Four small motors in a toy quadcopter each drive a rotor through one spur stage, and this is the driving gear. It goes on a plain steel shaft, 1.0 mm across, which stands 4.5 mm out of the motor's face. It meshes on 10.5 mm centres with an acetal gear: 59 teeth, module 0.3, 20° pressure angle, profile shift -0.3. That gear is 2 mm wide, lies from 1.9 to 3.9 mm off the motor's face, and floats up to 0.2 mm either way along its axis.

The motor gives at most 1.6 mN m and runs up to 34,000 rpm, dry. Once on its shaft, the pinion has to pass a 4.8 mm hole. The ratio wanted is about 5.4 to 1. Each year takes 240,000.

59 / 5.4 gives 11 teeth. So few would be undercut at the root: with a 20° angle it takes a shift of (17 - 11) / 17 = 0.35 to avoid it fully. I use +0.3, which removes nearly all of it and, with the gear's -0.3, keeps the centres at 10.5 mm. The tips are then 4.1 mm across and pass the hole.

At 1.6 mN m the teeth carry 1.6 / 1.65 = 1 N, which moulded nylon bears. It also runs quietly, and wears less on acetal than acetal would on itself.

The face is 3 mm wide, half a millimetre more than the gear at each side, so the full tooth stays in mesh as the gear floats.

There is no flat on the shaft, so the bore must grip. It is 0.95 mm, held between 0.91 and 0.97, since at a looser limit a pinion could pass inspection and slip. A short cone at one end guides it on.

The part in CadQuery (millimetres):

```python
"""Pinion. The origin is on the shaft's axis at the end away from the motor, 4.4 mm off the motor's face; +Z points to the motor."""

import math
import cadquery as cq


def tan(degrees):
    return math.tan(math.radians(degrees))


def sec(degrees):
    return 1 / math.cos(math.radians(degrees))


MODULE = 0.3
PINION_TEETH = 11
TOOTH_SHIFT = 0.3
DEDENDUM = 1.4
PRESSURE_ANGLE = 20
PINION_BACKLASH = 0.03
PINION_FACE = 3
PINION_BORE = 0.95


def spur_outline(teeth, shift, backlash):
    """Involute teeth, one of them on +X."""
    pitch = MODULE * teeth / 2
    base, tip, root = pitch / sec(PRESSURE_ANGLE), pitch + MODULE * (1 + shift), pitch - MODULE * (DEDENDUM - shift)

    def involute(radius):
        roll = math.sqrt(max(radius / base, 1) ** 2 - 1)
        return roll - math.atan(roll)

    half = (MODULE * (math.pi / 2 + 2 * shift * tan(PRESSURE_ANGLE)) - backlash) / (2 * pitch) + involute(pitch)

    def point(radius, k, side):
        angle = 2 * math.pi * k / teeth + side * (half - involute(radius))
        return radius * math.cos(angle), radius * math.sin(angle)

    middle = (base + tip) / 2
    outline = cq.Workplane("XY").moveTo(*point(root, 0, -1))
    for k in range(teeth):
        outline = (
            outline.lineTo(*point(base, k, -1))
            .threePointArc(point(middle, k, -1), point(tip, k, -1))
            .lineTo(*point(tip, k, 1))
            .threePointArc(point(middle, k, 1), point(base, k, 1))
            .lineTo(*point(root, k, 1))
        )
        if k < teeth - 1:
            outline = outline.lineTo(*point(root, k + 1, -1))
    return outline.close()


result = (
    spur_outline(PINION_TEETH, TOOTH_SHIFT, PINION_BACKLASH)
    .extrude(PINION_FACE)
    .faces(">Z")
    .workplane(origin=(0, 0, PINION_FACE))
    .cskHole(PINION_BORE, PINION_BORE - 0.1 + 0.5, 2 * 35)
)
```
